- One of a pair that hangs a tilting panel antenna from two rails under a drone.
- Datum: the rail's axis, at the rear flange of the rubber bush in front, which this part should touch.
- Rail: carbon tube, 10 mm outside, no holes allowed. It must not creep forward through the bush.
- Tilt axis: 4 mm in front of the datum and 24 mm below the rail's axis. The bush's hanger, 19 mm across, lies above it and must stay clear. It takes an M4 bolt, tightened by a hand knob.
- Antenna's ear: presses a rubber washer, 18 mm across, on a face 3 mm inboard of the rail's axis.
- Antenna's back: a flat face 10 mm in front of the tilt axis when upright. It must be stopped there and at 30 degrees of tilt, lower edge rearward.
- Load: half of a 0.3 kg antenna, three times over in a hard landing, about 4.4 N.
- Outdoors; 400 a year.

The rail may not be drilled, so the bracket grips it. Clamp, pivot and both tilt stops then fit in one piece of PA12, printed from powder; the load of 4.4 N asks little of it.

A ring of 15 mm outside and 16 mm length surrounds the 10 mm rail. Below it two jaws, split by a 1 mm slit, are drawn together by an M3 x 12 screw. A hexagonal pocket keeps the nut from turning. A further 1 mm cut frees one jaw from the web, which would otherwise hold it stiff.

The web is 6 mm thick and centred on the rail, so its inner face lies at the 3 mm that the rubber washer needs. The tilt hole is 4.3 mm.

In front, two flat faces stand 10 mm from the tilt axis, 30 degrees apart. The antenna's back lies on one when upright and on the other at full tilt. The ring's front end bears on the bush and helps to keep the rail from creeping.

The model, in CadQuery:

```python
"""Panel bracket. Clamps a rail. Its two front faces end the panel's tilt.

The origin is on the rail's axis at the middle of the ring, 8 mm behind the datum; -Y is forward and Z is up.
"""

from math import cos, radians, sin
import cadquery as cq

M3_CLEAR = 3.2
M4_CLEAR = 4.3
PINCH_W = 12
PINCH_GRIP = 7.5
PINCH_SLIT = 1
PINCH_BOSS = 4.5
PINCH_POCKET = 5.8
ROD_D = 10
RAIL_Z = 194
HANGER_Y = 79
HANGER_T = 6
GROMMET_LIP = 2
RING_D = 15
PANEL_Y = -95
TILT_Y, TILT_Z, TILT = -78, 170, 30
BRACKET_L, BRACKET_T, BRACKET_PINCH, BRACKET_STOP = 16, 6, 10, 9
BRACKET_Y = -HANGER_Y + HANGER_T / 2 + GROMMET_LIP + BRACKET_L / 2
BRACKET_BACK = [(7, -10), (20, 5), (20, 18), (4, 18), (3, 12), (-6, 12)]
YOKE_T = 7
YOKE_REACH = TILT_Y - PANEL_Y - YOKE_T


def turned(point, angle):
    """A point of the plane, turned about the origin."""
    a = radians(angle)
    return (point[0] * cos(a) - point[1] * sin(a), point[0] * sin(a) + point[1] * cos(a))


def pinch_hole():
    """The way of a pinch screw along z; a pocket at each end keeps the nut from turning."""
    corner = (PINCH_POCKET / 2 / cos(radians(30)), 0)
    pocket = (
        cq.Workplane("XY")
        .workplane(offset=PINCH_GRIP / 2)
        .polyline([turned(corner, 60 * i) for i in range(6)])
        .close()
        .extrude(PINCH_GRIP)
    )
    return (
        cq.Workplane("XY")
        .circle(M3_CLEAR / 2)
        .extrude(PINCH_GRIP / 2, both=True)
        .union(pocket)
        .union(pocket.mirror("XY"))
    )


axis = (TILT_Y - BRACKET_Y, TILT_Z - RAIL_Z)
jaw = BRACKET_PINCH + PINCH_BOSS + 0.5
front = [(-YOKE_REACH, BRACKET_STOP), (-YOKE_REACH, 0), turned((-YOKE_REACH, 0), TILT), turned((-YOKE_REACH, -BRACKET_STOP), TILT)]

ring = cq.Workplane("XZ").circle(RING_D / 2).extrude(BRACKET_L / 2, both=True)
jaws = cq.Workplane("XY").box(PINCH_W, BRACKET_L, jaw).translate((0, 0, -jaw / 2))
plate = (
    cq.Workplane("YZ", origin=(0, *axis))
    .polyline(front + BRACKET_BACK)
    .close()
    .moveTo(0, 0)
    .circle(M4_CLEAR / 2)
    .extrude(BRACKET_T / 2, both=True)
)
rod = cq.Workplane("XZ").circle(ROD_D / 2).extrude(BRACKET_L, both=True)
slit = (
    cq.Workplane("XY")
    .box(PINCH_SLIT, BRACKET_L + 2 * PINCH_SLIT, jaw + PINCH_SLIT)
    .translate((0, 0, -(jaw + PINCH_SLIT) / 2))
)

# frees one jaw
inner = BRACKET_L / 2
outer = inner + PINCH_SLIT
relief = (
    cq.Workplane("YZ")
    .polyline([
        (-outer, 0),
        (-outer, -jaw - PINCH_SLIT),
        (outer, -jaw - PINCH_SLIT),
        (outer, 0),
        (inner, 0),
        (inner, -jaw),
        (-inner, -jaw),
        (-inner, 0),
    ])
    .close()
    .extrude(-PINCH_W)
)
pinch = pinch_hole().rotate((0, 0, 0), (0, 1, 0), 90).translate((0, 0, -BRACKET_PINCH))

result = ring.union(jaws).union(plate).cut(rod).cut(slit).cut(relief).cut(pinch)
```
